- Covers a mini quadcopter's electronics and holds its four motors down.
- Datum: middle of the seam with the lower shell, z up, nose toward -y.
- Motors: 7 mm cans at (±32, ±32), tops at z = 7; 1 mm shafts go on up. They need cooling air.
- Propellers: hubs start at z = 8.7. Two diagonal motors turn clockwise, and assemblers must see which.
- Lower shell: 1.4 mm screws come from below at (±12.8, -6.2), (±12.8, 18.5) and 9.7 mm inward of each motor. Those last four have 3.1 mm sockets, down to z = -2.3, for alignment.
- Guard: clips under a round edge, 10.2 mm across, at z = 0 round each motor; the pod below is 9.4 mm.
- Board and plugs: up to z = 4.2 over 21.6 x 36 mm.
- Battery socket: under the board, 6 mm wide, up to z = 1.5; its mouth is at the tail, y = 23.6, and takes the plug from behind.
- Two lamp panels, bonded from inside, show between x = 2.4 and 12.8 mm on either side.
- Falls from 1 m; as light as possible.
- Yearly need: 20,000.

One ABS moulding with 1.05 mm walls makes hull, arms, canopy and motor caps together, so no joints add weight. Each cap has a pocket 7 mm deep that grips the top 2.5 mm of the can, narrowing there from 6.98 to 6.92 mm, and stops it with a 1.1 mm roof. A 3 mm hole passes the shaft. A window on the inner side, 4.3 mm wide at the cap's top and 4.0 mm at its lower edge, lets the propeller's wash cool the can.

The caps are 10.2 mm across at the seam, 0.4 mm proud of the pods, and that edge holds the guard. Two caps carry a bead 0.2 mm high to mark the clockwise motors; it stays 0.4 mm below the hub.

In each arm a 3 mm spigot reaches 2.3 mm past the seam, with 0.05 mm of play all round. It lines up the two halves and takes the screw as well. The canopy's windows are cut straight up, so the mould opens without slides.

CAD program (CadQuery, mm):

```python
"""Upper shell."""

import math
import cadquery as cq

UP = 1
DRAFT = 1
MOTOR_PITCH = 64
ARM_REACH = MOTOR_PITCH / math.sqrt(2)
WALL = 1.05
ROTORS = [("front right", 225, 1, 73), ("front left", 315, -1, 87), ("rear left", 45, 1, 14), ("rear right", 135, -1, 3)]
HULL = [(-24, 11.5, 5.8, 8.6, 2.4, 2.8), (-13, 13.8, 6.4, 9.6, 2.4, 2.8), (-6, 15.4, 6.6, 9.8, 2.5, 2.8), (1, 15.9, 6.6, 9.8, 2.6, 2.8), (9, 15.5, 6.6, 9.8, 2.6, 2.8), (16, 14.2, 6.2, 9.4, 2.6, 2.8), (23.5, 13.2, 5.8, 9, 2.6, 2.8)]
HULL_ENDS = dict(start=(9, "dome"), end=(3.5, "flat"))
CANOPY = [(-14.5, 11, 8.4, 0, 3.2, 2), (-5, 13, 9.3, 0, 3.5, 2), (3, 14.2, 9.8, 0, 3.7, 2), (10, 14.4, 9.9, 0, 3.5, 2), (22.8, 13.6, 9.8, 0, 2.7, 2)]
CANOPY_ENDS = dict(start=(5.5, "dome"), end=(7, "dome"))
FRONT_ARM = [(8, 8.5, 5.3, 5.6, 2.3, 2.3), (15, 8, 5.4, 5.2, 2.3, 2.3), (20, 5.8, 4.9, 4, 2.3, 2.3), (25, 4, 3.9, 3.1, 2.3, 2.3), (31, 3.1, 3.2, 2.6, 2.3, 2.3), (36, 3.5, 3.1, 2.5, 2.3, 2.3), (44, 3.8, 3.4, 2.8, 2.3, 2.3)]
REAR_ARM = [(13, 6, 4.9, 4.6, 2.4, 2.4), (19, 5.4, 4.7, 4.2, 2.4, 2.4), (25, 4, 3.8, 3.2, 2.4, 2.4), (31, 3.1, 3, 2.7, 2.3, 2.3), (36, 3.5, 3, 2.5, 2.3, 2.3), (44, 3.8, 3.2, 2.8, 2.3, 2.3)]
REAR_ARM_DRIFT = [5.2, 4.2, 2.6, 0.8, 0, 0]  # the rear arms curve toward the tail
ARM_BLEND = 3
KEEL_FROM, KEEL_STEP, KEEL_CREST, KEEL_HALF, KEEL_H = -23.2, 2, (2.2, 4.5, 5.5, 6.05, 6.35, 6.65, 6.9), 2.6, 0.8
CANOPY_RIB, CANOPY_RIB_H = [(7.7, 10), (7.6, -7), (8.8, -7), (8.4, 10)], 0.3
MOTOR_D = 7
MOTOR_TOP = 7
MOTOR_GRIP = 0.08
CAP_R, CAP_TOP_R, CAP_H, CAP_HOLE = 5.1, 4.7, 8.1, 3
CAP_WINDOW_W, CAP_WINDOW_Z = 4.4, 3.8
HAND_RING_W, HAND_RING_H = 0.5, 0.2  # a bead on each clockwise hub, and on the pod cap that it belongs to
TAIL_W, TAIL_H = 9, 2  # opening round the battery's socket, which also vents the hull
SMALL_SCREW = (1.4, 5, 2.7, 1.16)
SMALL_PILOT = 1.1
SHELL_SCREWS = [(x, y) for y in (-6.2, 18.5) for x in (-12.8, 12.8)]
SHELL_SEAT_Z = -2.2
SHELL_BOSS_D = 3
ARM_SCREW_AT = 9.7
ARM_SEAT_Z = -3.5
ARM_SPIGOT_Z = -2.3
LONG_PANE = [(3.4, 14), (2.4, -11.5), (3.3, -11.5), (6.5, -6.5), (4.4, 14)]
SIDE_PANE = [(9, 13.5), (9.2, 6.3), (10.6, 2.5), (11.1, -3.3), (11.9, -3.3), (12.8, 4), (12.5, 14.3)]
PANE_PLAY = 0.15
HUB_D = 4.6


def arch(x, y, half, high, full, base, slope):
    """Half a superellipse across X, standing on z = base; its sides lean in by slope, the draft."""
    rise = high - base
    lean = min(slope * abs(rise), 0.6 * half)
    turns = [k * math.pi / 400 for k in range(401)]
    ups = [abs(math.sin(t)) ** (2 / full) if 0 < k < 400 else 0 for k, t in enumerate(turns)]
    fine = [cq.Vector(x, y + (half - lean * u) * math.copysign(abs(math.cos(t)) ** (2 / full), math.cos(t)), base + rise * u) for t, u in zip(turns, ups)]
    run = [0]
    for a, b in zip(fine, fine[1:]):
        run.append(run[-1] + (b - a).Length)
    lengths = [run[-1] * k / 12 for k in range(1, 12)]
    spots = [(max(i for i, r in enumerate(run) if r <= s), s) for s in lengths]
    points = [fine[0], *(fine[i] + (fine[i + 1] - fine[i]) * ((s - run[i]) / (run[i + 1] - run[i])) for i, s in spots), fine[-1]]
    ways = [cq.Vector(0, -lean, way * rise).normalized() * (run[-1] / 12) for way in (1, -1)]
    return cq.Wire.assembleEdges([cq.Edge.makeSpline(points, tangents=ways, parameters=list(range(13)), scale=False), cq.Edge.makeLine(points[-1], points[0])])


def rounded(row, depth, how):
    """Rows that close an end over depth: a "dome", or "flat" with an edge of that radius."""
    x, half, high, *rest = row
    shares = (0.15, 0.3, 0.45, 0.6, 0.72, 0.82, 0.9, 0.96, 0.99, 1)
    size = lambda whole, f: whole * f if how == "dome" else whole - abs(depth) * (1 - f)
    return [(x + depth * (1 - math.sqrt(1 - f * f)), size(half, f), size(high, f), *rest) for f in shares]


def even(rows, count=26):
    """Rows at even steps, on curves that pass through the given ones without overshoot."""
    steps = [math.hypot(b[0] - a[0], max(abs(b[1] - a[1]), abs(b[2] - a[2]))) for a, b in zip(rows, rows[1:])]
    rates = [[(v - u) / h for u, v in zip(a, b)] for a, b, h in zip(rows, rows[1:], steps)]
    slopes = [rates[0], *([2 * p * q / (p + q) if p * q > 0 else 0 for p, q in zip(a, b)] for a, b in zip(rates, rates[1:])), rates[-1]]
    out = []
    for i in range(count):
        s, k = i * sum(steps) / (count - 1), 0
        while k < len(steps) - 1 and s > steps[k]:
            s, k = s - steps[k], k + 1
        t, h = s / steps[k], steps[k]
        out.append([(1 + 2 * t) * (1 - t) ** 2 * a + t * (1 - t) ** 2 * h * p + t * t * (3 - 2 * t) * b + t * t * (t - 1) * h * q for a, b, p, q in zip(rows[k], rows[k + 1], slopes[k], slopes[k + 1])])
    return out


def neighbours(rows):
    return [(rows[max(k - 1, 0)], rows[min(k + 1, len(rows) - 1)]) for k in range(len(rows))]


def body(rows, side, wall=0, start=None, end=None, heading=90, drift=None):
    """The half of a smooth body that lies above or below the seam; with wall, the room inside it. drift: how far each row stands to the left."""
    rows = [(r[0], r[1], r[2 if side == UP else 3], r[4 if side == UP else 5], y) for r, y in zip(rows, drift or [0] * len(rows))]
    flare = lambda a, b: math.hypot(1, (abs(b[1] - a[1]) + abs(b[4] - a[4])) / (b[0] - a[0]))
    rows = [(r[0], r[1] - wall * flare(a, b), r[2] - wall * math.hypot(1, (b[2] - a[2]) / (b[0] - a[0])), *r[3:]) for r, (a, b) in zip(rows, neighbours(rows))]
    if start:
        rows = rounded((rows[0][0] + wall, *rows[0][1:]), start[0] - wall, start[1]) + rows[1:]
    if end:
        rows = rows[:-1] + rounded((rows[-1][0] - wall, *rows[-1][1:]), wall - end[0], end[1])[::-1]
    rows, base, slope = even(rows), -0.3 * side if wall else 0, math.tan(math.radians(1.5))
    arches = [arch(x, y, half, side * high, full, base, slope * min(flare(a, b), 4)) for (x, half, high, full, y), (a, b) in zip(rows, neighbours(rows))]
    return cq.Solid.makeLoft([wire.rotate(cq.Vector(0, 0, 0), cq.Vector(0, 0, 1), heading) for wire in arches])


def hull(side, wall=0):
    return body(HULL, side, wall, **HULL_ENDS)


def canopy(wall=0):
    return body(CANOPY, UP, wall, **CANOPY_ENDS)


def arms(side, wall=0):
    front = [body(FRONT_ARM, side, wall, heading=heading) for _, heading, _, _ in ROTORS[:2]]
    rear = [body(REAR_ARM, side, wall, heading=heading, drift=[hand * y for y in REAR_ARM_DRIFT]) for _, heading, hand, _ in ROTORS[2:]]
    return cq.Workplane().newObject(front + rear)


def pods():
    """The four motor places; at each, +x points away from the hull."""
    return cq.Workplane().polarArray(ARM_REACH, ROTORS[0][1], 360, len(ROTORS))


def turned(*corners):
    """A solid of revolution about Z from corners (r, z)."""
    return cq.Workplane("XZ").polyline(corners).close().revolve(360, (0, 0, 0), (0, 1, 0))


def pin(d, root, tip, draft=DRAFT):
    """A drafted round about Z, d across at its tip and wider at its root."""
    return turned((0, root), (d / 2 + abs(tip - root) * math.tan(math.radians(draft)), root), (d / 2, tip), (0, tip))


def pilot_hole(d, mouth, bottom):
    """A cored hole for a thread-forming screw, with its lead-in."""
    way = math.copysign(1, bottom - mouth)
    r, taper = d / 2 + 0.02, abs(bottom - mouth) * math.tan(math.radians(0.6))
    return turned((0, mouth - 0.1 * way), (r + 0.25, mouth - 0.1 * way), (r, mouth + 0.2 * way), (r - taper, bottom), (0, bottom))


def tapered(length, width, root, tip, draft=DRAFT):
    """A drafted block about Z, length by width at its root and smaller at its tip."""
    plane = cq.Plane(origin=(0, 0, root), xDir=(1, 0, 0), normal=(0, 0, 1 if tip > root else -1))
    return cq.Workplane(plane).rect(length, width).extrude(abs(tip - root), taper=draft)


def prism(outline, low, high, grow=0):
    section = cq.Workplane("XY", origin=(0, 0, low)).polyline(outline).close()
    if grow:
        section = section.offset2D(grow, "intersection")
    return section.extrude(high - low)


def handed(outline, hand):
    return [(hand * x, y) for x, y in outline][::hand]


def is_arm_root(edge, side):
    middle = edge.positionAt(0.5)
    return side * middle.z > 1 and 5 < abs(middle.x) < 17 and abs(middle.y) < 23


def hull_with_arms(side):
    """The arms blend into the hull's flanks."""
    return (
        cq.Workplane(obj=hull(side))
        .union(arms(side))
        .edges()
        .filter(lambda edge: is_arm_root(edge, side))
        .fillet(ARM_BLEND)
    )


def hand_ring(outer, z):
    return turned((outer - HAND_RING_W, z - 0.1), (outer, z - 0.1), (outer - 0.05, z + HAND_RING_H), (outer - HAND_RING_W + 0.05, z + HAND_RING_H))


def arm_screws():
    return cq.Workplane().polarArray(ARM_REACH - ARM_SCREW_AT, ROTORS[0][1], 360, len(ROTORS))


def upper_skin():
    sections = []
    for k, crest in enumerate(KEEL_CREST):
        y = KEEL_FROM + k * KEEL_STEP
        corners = [(-KEEL_HALF, y, crest - KEEL_H), (KEEL_HALF, y, crest - KEEL_H), (0, y, crest)]
        sections.append(cq.Wire.makePolygon([cq.Vector(*c) for c in corners], close=True))
    keel = cq.Solid.makeLoft(sections)
    ribs = (
        prism(handed(CANOPY_RIB, 1), 6, 12)
        .union(prism(handed(CANOPY_RIB, -1), 6, 12))
        .intersect(cq.Workplane(obj=canopy(-CANOPY_RIB_H)))
    )
    cap = turned((0, 0), (CAP_R, 0), (CAP_TOP_R, CAP_H), (0, CAP_H)).edges(">Z").fillet(1.8)
    ringed = cq.Workplane().pushPoints([polar(ARM_REACH, heading) for _, heading, hand, _ in ROTORS if hand < 0])
    return (
        hull_with_arms(UP)
        .union(cq.Workplane(obj=canopy()))
        .union(cq.Workplane(obj=keel))
        .union(ribs)
        .union(pods().eachpoint(cap))
        .union(ringed.eachpoint(hand_ring(HUB_D / 2, CAP_H)))
    )


def tail_opening():
    """For the battery's socket.."""
    return tapered(TAIL_W, 6, -0.3, TAIL_H, draft=2).translate((0, HULL[-1][0], 0))


def upper_room():
    """All that is hollow under the upper shell."""
    room = cq.Workplane(obj=hull(UP, WALL)).union(cq.Workplane(obj=canopy(WALL))).union(arms(UP, WALL))
    # Motor pockets, each with a lead-in; they grip the cans' upper ends
    seat = (MOTOR_D - MOTOR_GRIP) / 2
    pocket = turned((0, -0.3), (seat + 0.65, -0.3), (seat + 0.16, 0.6), (seat + 0.08, MOTOR_TOP - 2.8), (seat + 0.03, MOTOR_TOP - 2.5), (seat, MOTOR_TOP), (0, MOTOR_TOP))
    room = room.union(pods().eachpoint(pocket)).union(tail_opening())
    # Screw bosses
    screws = cq.Workplane().pushPoints(SHELL_SCREWS)
    return (
        room.cut(screws.eachpoint(pin(SHELL_BOSS_D, 10, -0.5)))
        .union(screws.eachpoint(pilot_hole(SMALL_PILOT, 0, SHELL_SEAT_Z + SMALL_SCREW[1] + 0.55)))
        .cut(arm_screws().eachpoint(pin(SHELL_BOSS_D, 3, ARM_SPIGOT_Z, 0.6)))
    )


def arm_spigots():
    """Each arm's boss reaches past the seam into the lower shell and locates it."""
    spigot = pin(SHELL_BOSS_D, 0, ARM_SPIGOT_Z, 0.6).edges("<Z").chamfer(0.3)
    return arm_screws().eachpoint(spigot)


def arm_pilots():
    return arm_screws().eachpoint(pilot_hole(SMALL_PILOT, ARM_SPIGOT_Z, ARM_SEAT_Z + SMALL_SCREW[1] + 0.55))


def upper_openings():
    """Lamp windows in the canopy; shaft holes and cooling windows in the pod caps."""
    openings = cq.Workplane()
    for hand in (1, -1):
        for pane in (LONG_PANE, SIDE_PANE):
            openings = openings.union(prism(handed(pane, hand), 1, 12, PANE_PLAY))
    window = tapered(4.6, CAP_WINDOW_W, CAP_H + 1, CAP_WINDOW_Z, draft=2).translate((-CAP_R, 0, 0))
    return (
        openings.union(pods().eachpoint(pin(CAP_HOLE, CAP_H + 1, MOTOR_TOP - 0.5)))
        .union(pods().eachpoint(window))
    )


def polar(r, angle):
    return (r * math.cos(math.radians(angle)), r * math.sin(math.radians(angle)))


result = (
    upper_skin()
    .cut(upper_room())
    .cut(upper_openings())
    .union(arm_spigots())
    .cut(arm_pilots())
)
```
